This piece closes the lower end of a gas-charged damper, guides its 16 mm rod and holds the seals. Distances run into the tube from its mouth.

- **Tube:** bore 45. A retaining ring of 1.6 mm round wire is centred on the bore wall at 7.5 mm and takes the thrust.
- **End cover:** fills the mouth to 5.5 mm, except for a 39 mm hollow that you may use.
- **Bought parts to house:** wiper 16×22×4, lined bush 16×18×12, U-cup 16×24×5 with a 28×20×1 washer behind it, O-ring 40.5×2.5 for the bore.
- **Rubber bumper:** 38 outside, 8 high, with a bead of 39.8×2 at its foot. Its free end must lie at 33 mm.

Oil reaches 100 bar. The wiper faces road dirt. 10,000 a year.

The stack sets the length: wiper 4, a 1 mm wall, bush 12, seal room 6 and washer 1 make 24 mm. With the 8 mm bumper that is 32, so the head starts 1 mm inside the mouth. A 38 mm nose uses the cover's hollow.

It is turned from 6061-T6 bar and anodised. Bush and seal seats are cut in one chucking, to keep them in line.

At 100 bar the oil pushes with 10 × 1,390 mm² = 13.9 kN. A quarter-round seat passes this to the retaining ring and also wraps its inner side, so the ring can't spring out of its groove while pressure is on.

The outside is 44.9 mm, with a 41 mm groove that squeezes the O-ring by a fifth. At the inner end a 38.2 mm recess with a 40 mm groove lets the bumper snap in, and the bumper then keeps washer and seal in place. The head is 27.5 mm long.

The model, in OpenSCAD:

```openscad
/* Seal head. Heights run into the tube from the head's outer face, 1 mm inside the mouth; only SNAP_AT and HEAD_AT run from the mouth. */

$fn = 96;
eps = 0.01;

BREAK = 0.3;
LEAD = 0.5;
PLAY = 0.1;  // on the diameter of a spigot
BORE = 45;
SNAP_WIRE = 1.6;
SNAP_AT = 7.5;
HEAD_AT = 1;
HEAD_L = 27.5;
HEAD_LIP_D = 16.6;
HEAD_GROOVE_AT = 11;
HEAD_NOSE_D = 38;
HEAD_NOSE = 5.5;  // reaches into the cover
WIPER_D = 22;
WIPER_L = 4;
GUIDE_D = 18;
GUIDE_L = 12;
GUIDE_AT = 5;
SEAL_D = 24;
SEAL_ROOM = 6;
WASHER_T = 1;
WASHER_SEAT_D = 28.2;
BUMPER_D = 38;
BEAD_D = 39.8;
BEAD_H = 2;
SEAL_AT = GUIDE_AT + GUIDE_L;
WASHER_AT = SEAL_AT + SEAL_ROOM;
BUMPER_AT = WASHER_AT + WASHER_T;
HEAD_SHOULDER = SNAP_AT + SNAP_WIRE / 2 - HEAD_AT;
HEAD_LAND_D = BORE - PLAY - SNAP_WIRE;
BORE_GROOVE_D = 41;
BORE_GROOVE_W = 3.3;
BEAD_GROOVE = [BUMPER_AT + PLAY, BUMPER_AT + PLAY + BEAD_H];

outer_r = (BORE - PLAY) / 2;
wire_r = SNAP_WIRE / 2;
seat_z = HEAD_SHOULDER - wire_r;

module barrel(d, z0, z1) {
    translate([0, 0, z0]) cylinder(d = d, h = z1 - z0);
}

// Cutter for a 45 degree chamfer on the rim of a bore that opens upwards at z.
module rim(d, z, c) {
    translate([0, 0, z - c - eps])
        cylinder(r1 = d / 2 - eps, r2 = d / 2 + c + eps, h = c + 2 * eps);
}

module body() {
    rotate_extrude()
        polygon(concat(
            [
                [0, 0],
                [HEAD_NOSE_D / 2 - BREAK, 0],
                [HEAD_NOSE_D / 2, BREAK],
                [HEAD_NOSE_D / 2, HEAD_NOSE],
                [HEAD_LAND_D / 2, HEAD_NOSE]
            ],
            // a quarter-round seat hoops the snap ring in its groove
            [for (i = [0 : 24]) let (a = 180 - 90 * i / 24)
                [outer_r + wire_r * cos(a), seat_z + wire_r * sin(a)]],
            [
                [outer_r, HEAD_GROOVE_AT],
                [BORE_GROOVE_D / 2, HEAD_GROOVE_AT],
                [BORE_GROOVE_D / 2, HEAD_GROOVE_AT + BORE_GROOVE_W],
                [outer_r, HEAD_GROOVE_AT + BORE_GROOVE_W],
                [outer_r, HEAD_L - LEAD],
                [outer_r - LEAD, HEAD_L],
                [0, HEAD_L]
            ]
        ));
}

module head() {
    difference() {
        body();
        barrel(HEAD_LIP_D, -eps, HEAD_L + eps);
        barrel(WIPER_D, -eps, WIPER_L);
        barrel(GUIDE_D, GUIDE_AT, HEAD_L + eps);
        barrel(SEAL_D, SEAL_AT, HEAD_L + eps);
        barrel(WASHER_SEAT_D, WASHER_AT, HEAD_L + eps);
        barrel(BUMPER_D + 2 * PLAY, BUMPER_AT, HEAD_L + eps);
        barrel(BEAD_D + 2 * PLAY, BEAD_GROOVE[0], BEAD_GROOVE[1]);

        rim(BUMPER_D + 2 * PLAY, HEAD_L, LEAD);
        rim(SEAL_D, WASHER_AT, LEAD);
        mirror([0, 0, 1]) rim(WIPER_D, 0, BREAK);
        rim(GUIDE_D, SEAL_AT, BREAK);
    }
}

head();
```
